A foot pedal under a hospital cart turns a hexagonal steel shaft, 14 mm across flats, by 33° each way. The shaft hangs in two steel plates, each 10 mm thick with a 22 mm round hole. We need what goes between shaft and plate: two per cart, 100 a year.

Use the plate's outer face as datum. A crank on the shaft starts 3 mm outside it and must not rub. The two plates together also have to stop the shaft from sliding endways.

The worst load is a person standing on one pedal, 800 N. With the reaction of the crank's end stop, that puts about 4,100 N on one plate. Floors get mopped, nobody will ever grease this, and the shaft goes in from the end during assembly.

A hexagon cannot turn in a round hole, so the bush turns with the shaft and runs in the plate. Phosphor bronze runs on steel without regular grease and does not rust when the floor is mopped.

The body is turned to 21.92 mm, 0.08 mm under the hole, and is 10 mm long to use the plate's full thickness. The pressure is 4,100 / (10 × 21.9) = 19 MPa, which bronze bears at this slow swing.

The hexagon is broached to 14.2 mm across flats, so the bush slides along the shaft and can be glued in place. At its corners 2.8 mm of wall remains.

A collar 25.9 mm across and 2.8 mm thick bears on the plate's outer face and stays 0.2 mm clear of the crank. With one collar outside each plate, the shaft is held both ways.

The model, in CadQuery:

```python
"""Shaft bush."""

import math

import cadquery as cq

SHAFT_AF, BUSH_D, HEX_PLAY = 14, 22, 0.2
CRANK_X = 215
CRANK_T = 10
HANGER_X = 202
flats = SHAFT_AF
d = BUSH_D - 0.08
length = CRANK_T
collar = CRANK_X - HANGER_X - CRANK_T - 0.2

sleeve = cq.Workplane("XY").circle(d / 2).extrude(length)
if collar:
    sleeve = sleeve.union(cq.Workplane("XY").circle(d / 2 + 2).extrude(-collar))
bore = (
    cq.Workplane("XY")
    .polygon(6, (flats + HEX_PLAY) / math.cos(math.pi / 6))
    .extrude(length + 1, both=True)
)

result = sleeve.cut(bore)
```
